Each wheel of an outdoor robot is driven by a chain, whose small sprocket sits on a gearbox shaft. This part supports the shaft's free end and closes the chain case there. Take the inner face of the case's 6 mm cover as zero, outward positive. The cover has a 38 mm hole and three M4 threads on a 48 circle. A 20 × 32 × 7 ball bearing on the shaft lies from 0.5 to 7.5, and a screw head 9.5 across stands on the shaft's end up to 10.3. The gearbox fixes the shaft lengthways, with up to 1 mm of scatter. At peak torque the bearing passes on 1.2 kN sideways. There is grease inside and wheel spray outside; 480 are needed a year.

The shaft is already located by its gearbox, so this support must hold it sideways and leave it free lengthways. The bearing slides in a 32.02 mm seat that runs to 8.5, 1 mm deeper than the bearing needs.

The seat must be true to the cover's hole, so a 37.96 mm spigot and the seat are turned in one chucking. About 3 mm of wall is left between them. The 1.2 kN puts only 1,200 / (32 × 7) = 5.4 MPa on the seat, so aluminium 6061 is enough; black anodising stands up to the spray.

The outer end is closed by a 2.5 mm floor, which saves a shaft seal. Its inside lies at 12, clear of the screw head by 1.7 mm. A 57 mm flange, 4 mm thick, takes the three M4 screws from outside, so the cup comes off without removing the cover. Flange sealant under it and thread lock on the screws keep the grease in and the spray out.

The model, in OpenSCAD:

```openscad
// Pinion cup. z points outward; the inner face of the case's cover, the brief's zero, lies on z = 36.

$fn = 180;
eps = 0.01;

CLEAR = 4.5;  // M4
EDGE = 0.5;  // lead-in on turned ends and seats
SLIP = 0.02;  // play of a ring that slides into place

CASE_H = 36;
COVER_T = 6;
HOUSING_W = CASE_H + COVER_T;

PINION_BEARING = [20, 32, 7];  // 6804-2RS in the cover: it takes three quarters of the chain's pull off the gearbox
PINION_BEARING_W = CASE_H + 0.5;
STUB_END = PINION_BEARING_W + PINION_BEARING[2];
CUP_SPIGOT = 38;
CUP_FLANGE = [57, 4];
CUP_SCREWS = [24, 3];  // radius, count
CUP_FLOAT = 1;  // the gearbox alone locates its shaft: the bearing slides in a deeper seat, and the cup is screwed on, so that nothing squeezes it

spigot_r = (CUP_SPIGOT - 0.04) / 2;
flange_r = CUP_FLANGE[0] / 2;
flange_top = HOUSING_W + CUP_FLANGE[1];
boss_r = CUP_SPIGOT / 2;
cup_top = STUB_END + 7;
seat_r = (PINION_BEARING[1] + SLIP) / 2;
seat_end = STUB_END + CUP_FLOAT;
relief_r = PINION_BEARING[1] / 2 - 2;
relief_end = STUB_END + 4.5;

// (radius, z) along the turned outside, from the case outward
CUP_OUTSIDE = [
    [spigot_r - EDGE, CASE_H],
    [spigot_r, CASE_H + EDGE],
    [spigot_r, HOUSING_W],
    [flange_r - EDGE, HOUSING_W],
    [flange_r, HOUSING_W + EDGE],
    [flange_r, flange_top - EDGE],
    [flange_r - EDGE, flange_top],
    [boss_r, flange_top],
    [boss_r, cup_top - EDGE],
    [boss_r - EDGE, cup_top],
];

// (radius, z) along the blind bore, from its floor back to the case
CUP_BORE = [
    [0, relief_end],
    [relief_r, relief_end],
    [relief_r, seat_end + EDGE],
    [relief_r + EDGE, seat_end],
    [seat_r, seat_end],
    [seat_r, CASE_H + EDGE],
    [seat_r + EDGE, CASE_H],
];

module pinion_cup() {
    difference() {
        rotate_extrude()
            polygon(concat(CUP_OUTSIDE, [[0, cup_top]], CUP_BORE));

        for (k = [0 : CUP_SCREWS[1] - 1])
            rotate([0, 0, 360 / CUP_SCREWS[1] * k])
                translate([CUP_SCREWS[0], 0, HOUSING_W - eps])
                    cylinder(d = CLEAR, h = CUP_FLANGE[1] + 2 * eps);
    }
}

pinion_cup();
```
